- The on/off button in the roof of a toy drone. A finger presses it; a tactile switch on the circuit board below does the switching.
- Heights count from the board's top face, on the switch's axis.
- Switch: body 4.5 mm square, top at 3.0 mm. Plunger 2.5 mm across, top at 5.0 mm, travel 0.25 mm, about 1.6 N.
- Roof: a round opening 10.1 mm across. Its inner rim faces down at 9.4 mm and is 11.9 mm across; the outer face is at about 11 mm.
- The board goes in first, with the button already on it; the roof is lowered over both.
- It must not fall out or rattle, even if a child picks at it.
- Yearly need: 200,000.

With only 0.25 mm of travel, the button must follow the plunger without slack. So it is pressed onto it: a 4.3 mm stem has a bore of 2.46 mm, 0.04 under the plunger, and takes in 1.5 mm of it; the lead-in at its mouth leaves 1.2 mm of grip. The stem ends 0.5 mm above the switch body, twice the travel, so it never lands there. This light press fit needs a trial with real switches.

A flange 11.6 mm across lies 0.4 mm under the opening's rim. If the grip ever loosens, the button still can't come out through the 10.1 mm hole.

The cap is 9.6 mm across, which leaves 0.25 mm all round, and stands at 11.1 mm, about level with the roof. It is a shell with a 1.1 mm face and a 1 mm skirt. A core hole runs up the stem to the face, so no solid lump sinks the surface. The stem's wall is still 1.4 mm where it meets the face, thicker than the face itself, so a faint sink may show there. It is moulded in ABS, parted under the flange, without slides.

The model, in CadQuery:

```python
"""Button, on the switch's axis. The board's top face, from which the brief counts heights, lies at z = 36.8 (FLIGHT_TOP)."""

import math
import cadquery as cq

WALL = 1.0
SKIN = 1.1  # thickness of the cap's face over the core hole
DRAFT = 0.6
PLAY = 0.1
TIGHT = 0.04
LEAD_IN = 0.3
LEDGE_Z = 36
BUTTON_D = 9.6
BUTTON_TOP = 47.9
BUTTON_SEAT = 46.2
BUTTON_LIFT, BUTTON_GRIP, BUTTON_STEM_D, BUTTON_CORE_D = 0.4, 1.5, 4.3, 1.9  # it is pressed this deep onto the switch's plunger, with its flange under the seat
BUTTON_RING = (2.1, 3)  # the groove in its face
SWITCH_H = 5
PLUNGER_D = 2.5
FLIGHT_BOARD = (29, 55, 0.8)
FLIGHT_TOP = LEDGE_Z + FLIGHT_BOARD[2]


def pin(d, root, tip, angle=DRAFT):
    """The core pin of a hole, d across at its root."""
    length = tip - root
    return cq.Solid.makeCone(d / 2, d / 2 - length * math.tan(math.radians(angle)), length, cq.Vector(0, 0, root))


def lead_in(d, mouth):
    """The chamfer at the mouth of a bore d across."""
    return pin(d + LEAD_IN, mouth, mouth + LEAD_IN + PLAY, angle=30)


r, stem, foot, flange = BUTTON_D / 2, BUTTON_STEM_D / 2, FLIGHT_TOP + SWITCH_H - BUTTON_GRIP, BUTTON_SEAT - BUTTON_LIFT
inner, outer = BUTTON_RING

part = (
    cq.Workplane("XZ")
    .polyline([(0, foot), (stem, foot), (stem + 0.1, BUTTON_TOP - 1.1), (r - WALL, BUTTON_TOP - 1.1), (r - WALL + 0.05, flange - WALL), (r + 1, flange - WALL),
               (r + 1, flange), (r, flange), (r - 0.05, BUTTON_TOP), (outer, BUTTON_TOP), (outer - 0.2, BUTTON_TOP - 0.2),
               (inner + 0.2, BUTTON_TOP - 0.2), (inner, BUTTON_TOP), (0, BUTTON_TOP)])
    .close()
    .revolve(360, (0, 0, 0), (0, 1, 0))
    .faces(">Z").edges(cq.selectors.RadiusNthSelector(-1)).fillet(0.4)
)

plunger = cq.Workplane("XY", origin=(0, 0, foot)).circle((PLUNGER_D - TIGHT) / 2).extrude(BUTTON_GRIP)

result = (
    part
    .cut(plunger)
    .cut(lead_in(PLUNGER_D - TIGHT, foot))
    .cut(pin(BUTTON_CORE_D, foot, BUTTON_TOP - SKIN))
)
```
